A small motor's plain 1 mm shaft needs a toothed drive piece, pressed on at the factory, 100,000 times a year. From the motor's front face, the shaft ends at 7.5 mm; a chassis rib close over the shaft ends at 2.5 mm, and a tyre begins at 8.6 mm. The mating gear has 38 teeth, module 0.5, 20 degrees, shift -0.6, with tips at 20 mm and roots at 17.4 mm. It lies between 5.4 and 7.4 mm, wanders 0.3 mm each way together with the tyre, and its axis is 11.65 mm off. The reduction must be at least 4.5. The shaft gives 0.075 mN m and up to 2,900 rpm, dry, at up to 60 °C.

A reduction of 4.5 from 38 teeth allows at most 8 teeth, which gives 4.75. So few teeth would be weak at the root, so the profile is shifted by +0.5. The tips stand at 5.4 mm and the roots at 2.8 mm, each 0.25 mm clear of the mating gear.

The piece is 4.5 mm long and ends flush with the shaft. It starts 3.0 mm from the motor, 0.5 mm past the chassis rib, and ends 1.1 mm from the tyre, or 0.8 mm when the tyre has wandered in. The length beyond the gear's 2 mm gives the thin shaft more to hold.

It is injection moulded in acetal, which runs dry. The bore is 1.08 mm with three ribs, 0.12 mm wide, standing in to 0.93 mm. They grip by 0.07 mm and crush as they go on, which strains the 0.86 mm wall under the teeth less than a smooth bore of the same grip. Both ends have a lead-in.

CAD program (OpenSCAD, mm):

```openscad
// Pinion. Its end toward the motor is at z = 0, 3 mm from the motor's front face; +z points to the shaft's end.

$fn = 96;

LEAD_IN = 0.3;
GRIP_RIBS = 3;
RIB_START = LEAD_IN + 0.1;  // from a bore's mouth to where its ribs stand at full height
MODULE = 0.5;
PRESSURE_ANGLE = 20;
PINION_TEETH = 8;
PINION_D = 5.4;
PINION_W = 4.5;
PINION_SHIFT = 0.5;
TOOTH_DEPTH = 2.6 * MODULE;
SHAFT_D = 1;
PINION_BORE = SHAFT_D + 0.08;
PINION_GRIP = SHAFT_D - 0.07;
PINION_RIB_W = 0.12;  // the ribs crush, so their width sets the force

FLANK_STEPS = 16;
ROOT_STEPS = 32;
eps = 0.01;

function polar(radius, degrees) = radius * [cos(degrees), sin(degrees)];

// The section of a press bore: three narrow ribs stand in to the diameter grip.
module ribbed_bore(bore, grip, rib_w) {
    difference() {
        circle(d = bore);
        for (k = [0 : GRIP_RIBS - 1])
            rotate(k * 360 / GRIP_RIBS)
                translate([0, -rib_w / 2])
                    square([bore, rib_w]);
    }
    circle(d = grip);
}

module lead_in(bore) {
    translate([0, 0, -eps])
        cylinder(h = RIB_START + eps,
                 r1 = bore / 2 + LEAD_IN + eps,
                 r2 = bore / 2 + LEAD_IN - RIB_START);
}

// A ribbed hole from z = 0 up, with a lead-in at each end that runs on over the ribs.
module press_hole(length, bore, grip, rib_w) {
    linear_extrude(length)
        ribbed_bore(bore, grip, rib_w);
    lead_in(bore);
    translate([0, 0, length])
        mirror([0, 0, 1])
            lead_in(bore);
}

// Involute teeth with round roots; one tooth points along +x.
module gear_outline(teeth, shift, tip_d) {
    pitch = MODULE * teeth / 2;
    base = pitch * cos(PRESSURE_ANGLE);
    tip = tip_d / 2;
    root = tip_d / 2 - TOOTH_DEPTH;
    start = max(base, root + 0.3 * MODULE);
    involute = function(r) sqrt(pow(r / base, 2) - 1) * 180 / PI - acos(base / r);
    half = function(r) (90 + 2 * shift * tan(PRESSURE_ANGLE) * 180 / PI) / teeth
                       + involute(pitch) - involute(r);
    radii = [for (k = [0 : FLANK_STEPS]) start + (tip - start) * pow(k / FLANK_STEPS, 1.5)];
    step = 360 / teeth;

    // the root's arc, about a centre on the middle line of the gap
    gap_end = polar(start, step / 2 - half(start));
    depth = gap_end[0] - root;
    root_r = (pow(gap_end[1], 2) + pow(depth, 2)) / (2 * depth);
    root_centre = root + root_r;
    open = atan2(gap_end[1], gap_end[0] - root_centre);

    polygon([
        for (i = [0 : teeth - 1])
            let (at = i * step)
            each concat(
                [for (r = radii) polar(r, at - half(r))],
                [polar(tip, at)],
                [for (k = [FLANK_STEPS : -1 : 0]) polar(radii[k], at + half(radii[k]))],
                [for (k = [1 : ROOT_STEPS - 1])
                    let (turn = -open - (360 - 2 * open) * k / ROOT_STEPS)
                    polar(root_centre, at + step / 2) + polar(root_r, at + step / 2 + turn)]
            )
    ]);
}

difference() {
    linear_extrude(PINION_W)
        gear_outline(PINION_TEETH, PINION_SHIFT, PINION_D);
    press_hole(PINION_W, PINION_BORE, PINION_GRIP, PINION_RIB_W);
}
```
